The crank shaft of a small rotary table must run with about 0.02 mm of end play, because any more shows up as lost motion at the table. Your part sets that play and keeps it.

The shaft ends its plain journal in an M10 x 1 thread, 6.8 mm long. At the thread's start sits a dial, 19 mm across, which passes thrust on to the bearing; your part bears on its outer face with up to 170 N. Beyond the thread comes a handwheel with a 15 mm hub, which your part must not touch. The setting has to survive cranking in both directions, and a fitter must be able to redo it after wear without marking the shaft's thread. We need 1,500 a year, for an oily workshop.

A nut is the simplest fine adjuster here: on a 1 mm pitch, 0.02 mm is about 7 degrees of turn, which a hand can judge. So the collar is tapped M10 x 1 right through. It is 6.5 mm long, which uses nearly the whole thread and leaves 0.3 mm before the handwheel.

A radial M3 hole, 3.5 mm from the inner face, takes a brass set screw. That locks the nut in either direction, and being soft it leaves the shaft's thread unmarked.

The first millimetre is 19 mm across, to cover the dial's face; the rest is 17. Thread and bearing face come from one chucking so that the face sits square on the dial. Free-cutting steel is strong enough for 170 N and quick to turn and tap; it is blackened.

The model, in build123d:

```python
"""Collar."""

from math import cos, radians, sin
from build123d import *

EDGE = 0.5
SET_D = 3


def polar(r, angle, centre=(0, 0)):
    return centre[0] + r * cos(radians(angle)), centre[1] + r * sin(radians(angle))


JOURNAL_D = 10
DIAL_D = 19
COLLAR_D = 17
COLLAR_L = 6.5
COLLAR_RIM = 1
COLLAR_SCREW = 3.5
UP = (Align.CENTER, Align.CENTER, Align.MIN)
CUT = Mode.SUBTRACT


def rod(d, z0, z1, mode=Mode.ADD):
    with Locations((0, 0, z0)):
        Cylinder(d / 2, z1 - z0, align=UP, mode=mode)


def rims(builder, *circles):
    """The round edges about the z axis, by diameter and height."""
    return [e for e in builder.edges().filter_by(GeomType.CIRCLE)
            if any(abs(2 * e.radius - d) + (e.arc_center - Vector(0, 0, z)).length < 1e-3 for d, z in circles)]


def radial(r, angle, z):
    return Plane((*polar(r, angle), z), (0, 0, 1), polar(1, angle))


with BuildPart() as collar:
    rod(DIAL_D, 0, COLLAR_RIM)
    rod(COLLAR_D, COLLAR_RIM, COLLAR_L)
    chamfer(rims(collar, (COLLAR_D, COLLAR_L)), EDGE)
    Hole(JOURNAL_D / 2)
    with Locations(radial(0, -90, COLLAR_SCREW)):
        rod(SET_D, 0, COLLAR_D, CUT)

result = collar.part
```
